Beside the top pulley of a pool robot's track, a wheel presses on the track's lugged back to wrap it further round that pulley. It turns at about 60 rpm on a fixed plastic stud that tapers from 12 to 11.4, standing with a root radius of 1 on a wall at x 0, and is kept on by a boss at x 30; the track covers x 2 to 28, and its lugs must run on a radius of 16. The pulley's axis is 43.4 away, and from x 29 outward it has a flange of 27.3 radius. At peak pull the bent track loads the wheel with about 400 N, in water with sand. We need 40,000 a year.

A load of 400 N on a wet plastic stud asks for a long, plain bearing. The wheel is moulded in acetal. Its bore tapers with the stud, from 12.3 to 11.7, and its play of 0.3 lets grit through. Its hub is 29.2 long and bears on 28.4 of that, behind a chamfer. The stud is 11.7 thick there on average, so the pressure is 400 / (11.7 x 28.4) = 1.2 MPa.

The rim has the given radius of 16 and ends 0.7 before the pulley's flange begins. Running on past it, it would have only about 0.4 mm of room. The hub, much slimmer, goes on beside that flange and takes the end play.

At the wall end a flange of 39 keeps the track's edge off the wall. One web of 2.5 at the same end joins rim and hub. The wheel is thus an open cup with thin, drafted walls, which moulds without sinks and leaves the tool along its axis.

CAD program (OpenSCAD, mm):

```openscad
// Guide wheel. Its hub is longer than its rim, which clears the top pulley's flange.
// z runs outward along the stud from the wheel's inner end, 0.4 from the wall.
// TUB_X (the wall), TRACK_OUT and WHEEL_END are counted from the robot's middle.

$fn = 96;

SKIN = 2.5;  // the web
FINE_DRAFT = 0.55;
SEAT_R = 0.5;
TRACK_OUT = 190;
GUIDE_R = 16;
STUD_D = 12;
WHEEL_END = 192;
WET_PLAY = 0.3;  // lets grit through the bearings
TUB_X = 162;

// How far a drafted wall leans over that height.
function lean(height, angle = FINE_DRAFT) = height * tan(angle);

function unit(v) = v / norm(v);

// The arc of radius r that rounds corner b between its neighbours a and c.
function arc(a, b, c, r, steps = 16) =
    let (u = unit(a - b), v = unit(c - b),
         half = acos(u * v) / 2,
         centre = b + unit(u + v) * r / sin(half),
         from = b + u * r / tan(half) - centre,
         start = atan2(from[1], from[0]),
         turn = sign(cross(v, u)) * (180 - 2 * half))
    [for (k = [0:steps])
        let (t = start + turn * k / steps)
        centre + r * [cos(t), sin(t)]];

// A body of revolution about z from its section [r, z, corner radius].
module turned(points) {
    n = len(points);
    xy = [for (p = points) [p[0], p[1]]];
    rotate_extrude()
        polygon([for (i = [0:n - 1])
            each points[i][2] > 0
                ? arc(xy[(i + n - 1) % n], xy[i], xy[(i + 1) % n], points[i][2])
                : [xy[i]]]);
}

TOP_X = TUB_X + 0.4;  // inner end of the top pulleys and guide wheels

bore = (STUD_D + WET_PLAY) / 2;
length = WHEEL_END - 0.4 - TOP_X;
wide = TRACK_OUT + 0.3 - TOP_X;
slope = lean(length, FINE_DRAFT);

turned([
    [bore, 0.8, 0],
    [bore + 0.8, 0, 0],
    [GUIDE_R + 3.5, 0, 0],
    [GUIDE_R + 3.5, 1.3, 0],
    [GUIDE_R, 1.3, SEAT_R],
    [GUIDE_R - slope, wide, 0],
    [GUIDE_R - slope - 1.8, wide, 0],
    [GUIDE_R - 2.4, SKIN, SKIN / 2],
    [bore + 2.2, SKIN, SKIN / 2],
    [bore + 2.2 - slope, length, 0],
    [bore - slope, length, 0]
]);
```
